Please design the piece between a door's glass and its outside handle, on a laboratory balance with three such doors. It closes the handle's hollow foot and keeps the metal screw from touching the glass.

All heights are from the glass's outer face, on the screw's axis. The glass is 3 mm thick with a 5.5 mm hole. The ABS handle's foot is 44 x 7 mm, lies 2.5 mm off the glass, and has two open pockets, 15 x 3.4 mm, centred 11.25 mm to each side of the axis. An M3 screw runs from a knob on the inside, 11 mm across and flat against the glass, into the handle, and draws everything together. The glass must be clamped firmly but not bent.

Users push the handle with up to 3 N and wipe it with 70% ethanol. With three doors to a balance and 3,000 balances, we need 9,000 a year.

Three jobs meet here: a lid, a spacer and a bush. One ABS moulding does them all, and it glues to the ABS handle.

The lid is 44 x 7 mm and 1.5 mm thick, and covers both pockets. Under it a pad 1 mm high touches the glass. The pad is 11 mm long and 6 mm wide, so it lies opposite the 11 mm knob. The screw then squeezes the glass between two facing surfaces; a lid that bore at its far ends would bend it.

A 5 mm bush enters the 5.5 mm hole, with 0.25 mm of play all round. Its bore is 3.1 mm, and its wall of almost 1 mm keeps the M3 screw off the glass. The bush is 2.5 mm long in glass of 3 mm. It ends 0.5 mm short of the knob, so the clamping force goes through the glass and not through the bush.

The mould parts at the glue face, and the lid's sides taper by 2° toward the glass.

CAD program (CadQuery, mm):

```python
"""Handle back. Closes the handle's pockets and bushes the hole in the glass; a piece of its own"""

import cadquery as cq

GLASS = 3
HANDLE_L = 44
HANDLE_T = 7
NECK = 1
KNOB_D = 11
BUSH_D = 5
BACK_T = 1.5

HANDLE_FOOT = NECK + BACK_T

part = (
    cq.Workplane("XY", origin=(0, 0, HANDLE_FOOT))
    .rect(HANDLE_L, HANDLE_T)
    .extrude(-BACK_T, taper=2)
)
neck = cq.Workplane("XY").slot2D(KNOB_D, HANDLE_T - 1).extrude(NECK)
bush = cq.Workplane("XY").circle(BUSH_D / 2).extrude(-(GLASS - 0.5))
hole = (
    cq.Workplane("XY", origin=(0, 0, HANDLE_FOOT))
    .circle(3.1 / 2)
    .extrude(-(HANDLE_FOOT + GLASS))
)

result = part.union(neck).union(bush).cut(hole)
```
